- Closes the gearbox of a mini servo, carries its output and fixes it to a plate.
- Datum: the plate's top face and the case's middle; x runs lengthwise.
- Below: a 23 x 12.2 mm case with a locating rim, 20.9 x 10.1 mm outside and 0.6 mm high. Four 1 mm tapping screws come up at x ±10.1, y ±4.7 and enter 3.7 mm.
- Two 1.7 mm screws with 4.2 mm washers at x ±13.8. A beam stands at x = 16.0.
- Output axis x = -5.3: a 10.1 mm wheel at 1.45 to 2.55 high; a 9.8 mm wheel at 4.95 to 8.95; a 5.0 mm journal above 9.15. A horn turns from 11.2 up.
- A nub on the upper wheel, 30° wide at radius 3.45 to 4.85 and 9.75 high, must stop 95° either side of -x.
- A 1.2 mm gear pin at x = 0.7 ends at 10.2, with up to 30 N sideways; 9.8 mm wheels turn on it up to 4.65, and a 3.7 mm pinion from there up to 9.10.
- Indoors; 5,000 a year in kits, 100,000 in bare servos.

One moulding can hold the journal, the pin and the stops in line, and the volume pays for its tool. ABS suits the thin walls, mostly 1 mm with 0.6° draft.

- Beside the 10.1 mm wheel a 1 mm wall would leave about 0.01 mm, so the inside is widened there to a 5.2 mm radius and the wall drops to 0.9 mm.
- The tower's top is also 0.9 mm thick, too short for a bearing. A collar stands out on both sides of it and makes the 5.08 mm bore about 1.7 mm long.
- Two ribs under the tower's top reach 0.6 mm down past the nub's top and stop it at 95°.
- The gear pin enters a blind seat with 0.1 mm of end room.
- The tabs span 31.6 mm, 0.2 mm short of the beam. They are 2.5 mm thick, with 1.3 mm pockets from below that keep the section near the walls'.
- The screws cut their threads in 0.8 mm pilots in the corner bosses.

CAD program (CadQuery, mm):

```python
"""Top cover. The underside of the tabs is z = 0."""

import math
import cadquery as cq

GRID = 8
PLATE_PINS = (5 * GRID, 2 * GRID)
BEAM_W, BEAM_PLAY = 7.4, 0.1  # a Technic beam across either end's pins, and its room beside tab and screw
SERVO_X = 0.3  # the case's middle, from the plate's; this, the tabs and their washers are kept small for the beam
TAB_SCREW_CLEAR = 2
WASHER_D = 4.2
CASE_L, CASE_W, CASE_R, EDGE_R = 23, 12.2, 0.6, 0.3
WALL = 1
GEAR_WALL = 0.9
DRAFT = 0.6
DECK_Z = 16
ROOF_Z = 22.8
TOWER_Z = 26.8
TOWER_D, LOBE_D, LOBE_BLEND = 11.9, 6.2, 1
NECK_D, NECK_H = 6.6, 0.2  # the output's bearing, which stands out of the tower's top on both sides
TAB_SPAN, TAB_T, TAB_SLOT = 31.6, 2.5, 1.1
TAB_PITCH = PLATE_PINS[0] - BEAM_W - WASHER_D - 2 * (SERVO_X + BEAM_PLAY)
PANEL_L, PANEL_W, PANEL_R, PANEL_X = 6, 8.6, 1.2, 7.2  # sunk in the roof over the motor
MARK_D, MARK_DEPTH = 2, 0.1  # the round marks on the tabs; the panel is as deep
TAB_POCKET, TAB_POCKET_SPACING = (2.6, 2.8, 1.3), (26.6, 7.3)
LEAD_IN, ROOT_R = 0.3, 0.3  # chamfer of bores and ends, radius of moulded inside corners
CEILING_Z, TOWER_CEILING_Z = ROOF_Z - MARK_DEPTH - WALL, TOWER_Z - GEAR_WALL
TIE_SPACING = (20.2, 9.4)
TIE_PILOT = 0.8
TIE_PILOT_DEPTH = 5.5
TIE_BOSS_D = 3
MESHES = ((9, 47, 0.2), (9, 39, 0.25), (9, 31, 0.3), (7, 23, 0.4))
CENTRES = [module * (pinion + wheel) / 2 for pinion, wheel, module in MESHES]
OUTPUT_X = -5.3
GEAR_PIN_X = OUTPUT_X + CENTRES[3]
MOTOR_X = GEAR_PIN_X + CENTRES[0]
TOWER_ROUNDS = ((OUTPUT_X, TOWER_D), (GEAR_PIN_X, LOBE_D))  # over the output gear, and over the gear pin
THRUST_PLAY = 0.05
END_PLAY = 0.1
SEAT_PLAY = 0.2
PRESS = 0.02  # the gear pin's seat is this much wider than the pin
GEAR_PIN_D, GEAR_PIN_L, GEAR_PIN_Z = 1.2, 12, 14.2  # a gear shaft with ground ends, between two blind seats
PIN_BOSS_D, PIN_BOSS_H, PIN_SEAT_D = 2.8, 0.4, 2.3
FIRST_FACE, SECOND_FACE, THIRD_FACE, OUTPUT_FACE = 0.7, 1.1, 1.8, 4  # at stall the wheels' teeth bear 14, 29, 46 and 53 MPa
GEAR_GAP = 0.3  # between wheels that overlap; their end float takes 0.2 of it at most
FIRST_Z = DECK_Z + PIN_BOSS_H + THRUST_PLAY
SECOND_Z = FIRST_Z + FIRST_FACE + GEAR_GAP
THIRD_Z = SECOND_Z + SECOND_FACE + GEAR_GAP
OUTPUT_Z = THIRD_Z + THIRD_FACE + GEAR_GAP
PIN_SEAT_Z = OUTPUT_Z + OUTPUT_FACE + SEAT_PLAY
JOURNAL_D = 5
JOURNAL_PLAY = 0.08
TRAVEL, OVERTRAVEL, NUB_ANGLE, STOP_ANGLE = 180, 5, 30, 20  # degrees
STOP_R = 3


def block(length, height):
    """A drafted block as wide as the case, with rounded corners and top edges."""
    outline = cq.Sketch().rect(length, CASE_W).vertices().fillet(CASE_R)
    return cq.Workplane().placeSketch(outline).extrude(height, taper=DRAFT).faces(">Z").edges().fillet(EDGE_R)


def room(depth):
    """The hollow of a case part, from its seam at z = 0 upward, round the four corner bosses."""
    outline = (
        cq.Sketch()
        .rect(CASE_L - 2 * WALL, CASE_W - 2 * WALL)
        .rarray(*TIE_SPACING, 2, 2)
        .circle(TIE_BOSS_D / 2, mode="s")
    )
    return cq.Workplane().placeSketch(outline).extrude(depth, taper=DRAFT).edges("not <Z").fillet(ROOT_R)


def sector_outline(plane, inner, outer, middle, angle):
    def at(radius, degrees):
        return radius * math.cos(math.radians(degrees)), radius * math.sin(math.radians(degrees))

    start, end = middle - angle / 2, middle + angle / 2
    return (
        plane.moveTo(*at(inner, start))
        .lineTo(*at(outer, start))
        .threePointArc(at(outer, middle), at(outer, end))
        .lineTo(*at(inner, end))
        .threePointArc(at(inner, middle), at(inner, start))
        .close()
    )


roof, ceiling, tower, tower_ceiling = (z - DECK_Z for z in (ROOF_Z, CEILING_Z, TOWER_Z, TOWER_CEILING_Z))
panel = (
    cq.Workplane(origin=(PANEL_X, 0, roof))
    .rect(PANEL_L, PANEL_W)
    .extrude(-MARK_DEPTH)
    .edges("|Z")
    .fillet(PANEL_R)
)
cover = block(CASE_L, roof).cut(panel)

rounds = cq.Sketch()
for x, d in TOWER_ROUNDS:
    rounds = rounds.push([(x, 0)]).circle(d / 2)
rounds = rounds.reset().clean().vertices(">Y or <Y").fillet(LOBE_BLEND)
turret = (
    cq.Workplane(origin=(0, 0, ceiling))
    .placeSketch(rounds)
    .extrude(tower - ceiling, taper=DRAFT)
    .faces(">Z")
    .edges()
    .fillet(EDGE_R)
)
neck = cq.Workplane(origin=(OUTPUT_X, 0, tower)).circle(NECK_D / 2).extrude(NECK_H)
cover = cover.union(turret).union(neck)

# Tabs, rounded, marked, slotted and cored out from below
tab_top = cq.Workplane(origin=(0, 0, TAB_T))
marks = tab_top.rarray(TAB_PITCH, TAB_POCKET_SPACING[1], 2, 2).circle(MARK_D / 2).extrude(-MARK_DEPTH)
slots = cq.Workplane().rarray(TAB_SPAN, 1, 2, 1).rect(TAB_SPAN - TAB_PITCH, TAB_SLOT).extrude(TAB_T)
pockets = (
    cq.Workplane()
    .rarray(*TAB_POCKET_SPACING, 2, 2)
    .rect(*TAB_POCKET[:2])
    .extrude(TAB_POCKET[2])
    .edges("|Z")
    .fillet(CASE_R)
    .faces(">Z")
    .edges()
    .fillet(ROOT_R)
)
cover = (
    cover.union(block(TAB_SPAN, TAB_T))
    .cut(marks)
    .copyWorkplane(tab_top)
    .rarray(TAB_PITCH, 1, 2, 1)
    .cskHole(TAB_SCREW_CLEAR, TAB_SCREW_CLEAR + 2 * LEAD_IN, 90, depth=TAB_T)
    .cut(slots)
    .cut(pockets)
)

# Gear room, widened beside the wheels, and tower
widening = (
    cq.Workplane(origin=(OUTPUT_X, 0, 0))
    .circle(CASE_W / 2 - GEAR_WALL)
    .extrude(ceiling - 2 * ROOT_R, taper=DRAFT)
)
cover = cover.cut(room(ceiling)).cut(widening)
for x, d in TOWER_ROUNDS:
    hollow = (
        cq.Workplane(origin=(x, 0, 0))
        .circle(d / 2 - GEAR_WALL + ceiling * math.tan(math.radians(DRAFT)))
        .extrude(tower_ceiling, taper=DRAFT)
        .faces(">Z")
        .edges()
        .fillet(ROOT_R)
    )
    cover = cover.cut(hollow)

# End stops for the output gear's nub, and a stiffening ring over the motor
for side in (-1, 1):
    middle = 180 + side * (TRAVEL + NUB_ANGLE + STOP_ANGLE + 2 * OVERTRAVEL) / 2
    stop = sector_outline(
        cq.Workplane(origin=(OUTPUT_X, 0, tower_ceiling)), STOP_R, (TOWER_D - WALL) / 2, middle, STOP_ANGLE
    ).extrude(PIN_SEAT_Z - TOWER_CEILING_Z)
    cover = cover.union(stop)
ring = (
    cq.Workplane(origin=(MOTOR_X, 0, ceiling))
    .circle(PIN_BOSS_D / 2)
    .circle(GEAR_PIN_D / 2)
    .extrude(-PIN_BOSS_H)
)
cover = cover.union(ring)

# Seat of the gear pin, bearing of the output, pilots of the case screws
seat = PIN_SEAT_Z - DECK_Z
pin_seat = cq.Workplane(origin=(GEAR_PIN_X, 0, seat))
cover = (
    cover.union(pin_seat.circle(PIN_SEAT_D / 2).extrude(tower_ceiling - seat))
    .cut(pin_seat.circle((GEAR_PIN_D + PRESS) / 2).extrude(GEAR_PIN_Z + GEAR_PIN_L + END_PLAY - PIN_SEAT_Z))
    .cut(
        cq.Solid.makeCone(
            GEAR_PIN_D / 2 + LEAD_IN / 2, GEAR_PIN_D / 2 - LEAD_IN / 2, LEAD_IN, cq.Vector(GEAR_PIN_X, 0, seat)
        )
    )
)
bearing = cq.Workplane(origin=(OUTPUT_X, 0, seat))
cover = (
    cover.union(bearing.circle(NECK_D / 2).extrude(tower_ceiling - seat))
    .cut(bearing.circle((JOURNAL_D + JOURNAL_PLAY) / 2).extrude(tower + NECK_H - seat))
    .cut(cq.Solid.makeCone(JOURNAL_D / 2 + SEAT_PLAY, JOURNAL_D / 2, SEAT_PLAY, cq.Vector(OUTPUT_X, 0, seat)))
)
pilots = cq.Workplane().rarray(*TIE_SPACING, 2, 2).circle(TIE_PILOT / 2).extrude(TIE_PILOT_DEPTH)

result = cover.cut(pilots)
```
